The first section of a drone's right wing joins the body and can be taken off it. Datum: body axis; x outboard, y aft from the nose, z up, in mm.
- Section NACA 4412, chord at z 19: y 224.5 to 370.5 at x 95 (body), y 231.5 to 369.5 at x 150 (next section, bonded).
- Two loose carbon spars pass through: ⌀8 at y 263, z 21.4 and ⌀5 at y 318, z 23.3. They carry the bending.
- The body has pockets at y 241 and 331, 9.3 wide, z 19.1 to 24, reaching in to x 68.7. An M3 screw enters each from above at x 75.
- The next section has a round seat of 3.2 at (y 246, z 21) and a slot of 3.2 x 4.2 at (330, 23), both 4 deep.
- Motor cables and plugs need a 40 x 8 passage at y 292, z 23.3.
- Panel lines on top continue the body's, from y 241 and 320 to y 248.5 and 318.5.
- The wing lifts 21 N. 50 a year.

The spars take the bending, so this section mainly holds its shape, passes on the lift and stops the wing from sliding off. A 0.8 mm skin with a 0.9 mm rib at each end is enough. It is laser-sintered in PA12, lying flat so that the layers run along the span.

Two tongues, 9 x 4.6 mm, reach 26 mm into the body's pockets. Each holds a melted-in M3 insert for the lock screw, so two screws free the wing, once the body's wing cover (five more screws) is off and the wing's cables are unplugged under it. Their tips are chamfered to find the pockets.

The ribs carry collars with bores of 8.3 and 5.3 mm, in which the spars slide. Two ⌀3 pegs line up the bonded joint: the one in the round seat locates it, and the one in the slot sets only the twist.

The panel lines are 0.25 mm deep. A stringer behind each leaves 0.95 mm of wall there.

CAD program (CadQuery, mm):

```python
"""Right inner wing. On this side the lines of the wing cover's edges run on to the boom section, each over a stringer.

It is drawn as a left one, with x outboard, and mirrored at the end: the result lies at negative x.
"""

import math
import cadquery as cq

WALL, RIB = 0.8, 0.9
PLAY = 0.15
LEAD_IN = 0.4
GROOVE_W, GROOVE_DEPTH, SCRIBE_DEPTH = 0.8, 0.4, 0.25  # a panel line's width; how far a stringer thickens the skin behind it; the line's depth
STRINGER = 2
INSERT_L = 4  # heat-set inserts are 1 larger than their thread
CLEARANCE = {2: 2.3, 2.5: 2.8, 3: 3.3}
COVER_LINES = ((241, 248.5), (320, 318.5))  # each line's y at the root and at the boom
WING_Z, WING_FOIL, TRAILING_EDGE = 19, (0.04, 0.12), 0.8  # the chord's height; camber and thickness
WING = [(95, 224.5, 370.5), (150, 231.5, 369.5)]
ROOT_X, BOOM_IN_X = (row[0] for row in WING)
MAIN_SPAR = dict(y=263, z=21.4, d=8)
REAR_SPAR = dict(y=318, z=23.3, d=5)
COLLAR_L = 4
SPAR_FUNNEL = 1  # lead-in
PEG_D, PEG_L = 3, 3  # two pegs line up each bonded joint of the wing
PEGS = [(246, 21), (330, 23)]  # (y, z)
DUCT_Y, DUCT_Z, DUCT_L, DUCT_H = 292, 23.3, 40, 8  # the ribs' cable window, which lets an MR30 plug through
LOCK_X, LOCK_YS = 75, (241, 331)
TONGUE_W = 9
TONGUE_Z = (19.4, 24)
TONGUE_X = 69
FOIL_STEPS = 14  # points on each side of an aerofoil
FAR = 80  # a tool that reaches this far from the axis passes through everything


def about(middle, size):
    return middle - size / 2, middle + size / 2


def block(x, y, z):
    return cq.Workplane(origin=(x[0], y[0], z[0])).box(x[1] - x[0], y[1] - y[0], z[1] - z[0], centered=False)


def rod(spar, r, x0, x1):
    """A cylinder along a spar's axis."""
    return cq.Workplane("YZ", origin=(x0, spar["y"], spar["z"])).circle(r).extrude(x1 - x0)


def funnel(spar, x, r, size, length):
    """A cone on a spar's axis that widens towards the root, from radius r at x."""
    return cq.Workplane(obj=cq.Solid.makeCone(r, r + size, length, cq.Vector(x, spar["y"], spar["z"]), cq.Vector(-1, 0, 0)))


def foil_point(t, chord, foil, depth=0):
    """On a NACA four-digit section, so deep under its skin: t runs from -1 at the lower trailing edge over the nose to 1."""

    def skin(t):
        u, (camber, thickness) = t * t, foil
        half = 5 * thickness * (0.2969 * abs(t) - 0.126 * u - 0.3516 * u**2 + 0.2843 * u**3 - 0.1036 * u**4)
        mean = camber * (1 - ((u - 0.4) / (0.4 if u < 0.4 else 0.6)) ** 2)
        return cq.Vector(u * chord, mean * chord + math.copysign(half * chord + u * TRAILING_EDGE / 2, t))

    along = (skin(t + 0.01) - skin(t - 0.01)).normalized()
    return skin(t) + cq.Vector(along.y, -along.x) * depth


def foil_end(chord, foil, depth):
    """Where the room inside a section runs out."""
    t = 1
    while depth > 0 and foil_point(t, chord, foil, depth).y - foil_point(-t, chord, foil, depth).y < 1:
        t -= 0.001
    return t


def aerofoil(x, lead, trail, z, foil, depth=0):
    chord = trail - lead
    end = foil_end(chord, foil, depth)
    points = [foil_point(end * k / FOIL_STEPS, chord, foil, depth) for k in range(-FOIL_STEPS, FOIL_STEPS + 1)]
    return cq.Workplane("YZ", origin=(x, lead, z)).spline(points, parameters=list(range(len(points)))).close().val()


def wing(depth=0):
    return cq.Workplane(obj=cq.Solid.makeLoft([aerofoil(*row, WING_Z, WING_FOIL, depth) for row in WING]))


def wing_ribs():
    """Ribs with their cable windows, and the collars that seat the spars."""
    window = (
        cq.Workplane("YZ", origin=(ROOT_X - 10, DUCT_Y, DUCT_Z))
        .slot2D(DUCT_L, DUCT_H)
        .extrude(BOOM_IN_X - ROOT_X + 20)
    )
    ribs = (
        block((ROOT_X - 1, ROOT_X + RIB), (200, 400), (0, FAR))
        .union(block((BOOM_IN_X - RIB, BOOM_IN_X + 1), (200, 400), (0, FAR)))
        .cut(window)
    )
    for spar in (MAIN_SPAR, REAR_SPAR):
        r = spar["d"] / 2 + PLAY
        for x in (ROOT_X + RIB / 2, BOOM_IN_X - RIB / 2):
            ribs = ribs.union(rod(spar, r + RIB, x - COLLAR_L, x + COLLAR_L))
        # a flared mouth on the outer collar
        mouth = BOOM_IN_X - RIB / 2 - COLLAR_L
        ribs = ribs.union(funnel(spar, mouth, r + RIB, SPAR_FUNNEL, 2 * SPAR_FUNNEL))
        ribs = ribs.cut(funnel(spar, mouth, r, SPAR_FUNNEL, 2 * SPAR_FUNNEL))
    return ribs


def tongue(y):
    """It reaches into the fuselage, with a heat-set insert's seat for the lock screw."""
    return (
        block((TONGUE_X, ROOT_X + 1), about(y, TONGUE_W), TONGUE_Z)
        .faces("<X")
        .edges()
        .chamfer(LEAD_IN)
        .faces(">Z")
        .workplane(origin=(LOCK_X, y, TONGUE_Z[1]))
        .cboreHole(CLEARANCE[3], 3 + 1, INSERT_L + 0.5)
    )


def make_left_inner_wing():
    inside = wing_ribs()
    for y in LOCK_YS:
        inside = inside.union(block((ROOT_X, ROOT_X + 6), about(y, TONGUE_W), (0, FAR)))
    piece = wing().cut(wing(WALL).cut(inside))

    for y in LOCK_YS:
        piece = piece.union(tongue(y))

    for spar in (MAIN_SPAR, REAR_SPAR):
        r = spar["d"] / 2 + PLAY
        piece = piece.cut(rod(spar, r, ROOT_X - 1, BOOM_IN_X + 1))
        piece = piece.cut(funnel(spar, ROOT_X - 0.01 + 2 * LEAD_IN, r, 2 * LEAD_IN, 2 * LEAD_IN))

    pegs = (
        cq.Workplane("YZ", origin=(BOOM_IN_X - RIB / 2, 0, 0))
        .pushPoints(PEGS)
        .circle(PEG_D / 2)
        .extrude(RIB / 2 + PEG_L)
        .faces(">X")
        .edges()
        .chamfer(LEAD_IN)
    )
    return piece.union(pegs)


def cover_lines(width, depths):
    """Strips across the inner wing's upper skin, between two depths."""
    lines = cq.Workplane(origin=(0, 0, DUCT_Z))
    for y0, y1 in COVER_LINES:
        lines = lines.polyline(
            [
                (ROOT_X, y0 - width / 2),
                (BOOM_IN_X, y1 - width / 2),
                (BOOM_IN_X, y1 + width / 2),
                (ROOT_X, y0 + width / 2),
            ]
        ).close()
    return lines.extrude(FAR).intersect(wing(depths[0])).cut(wing(depths[1]))


piece = (
    make_left_inner_wing()
    .union(cover_lines(STRINGER, (WALL / 2, WALL + GROOVE_DEPTH)))
    .cut(cover_lines(GROOVE_W, (-WALL, SCRIBE_DEPTH)))
)

result = piece.mirror("YZ")
```
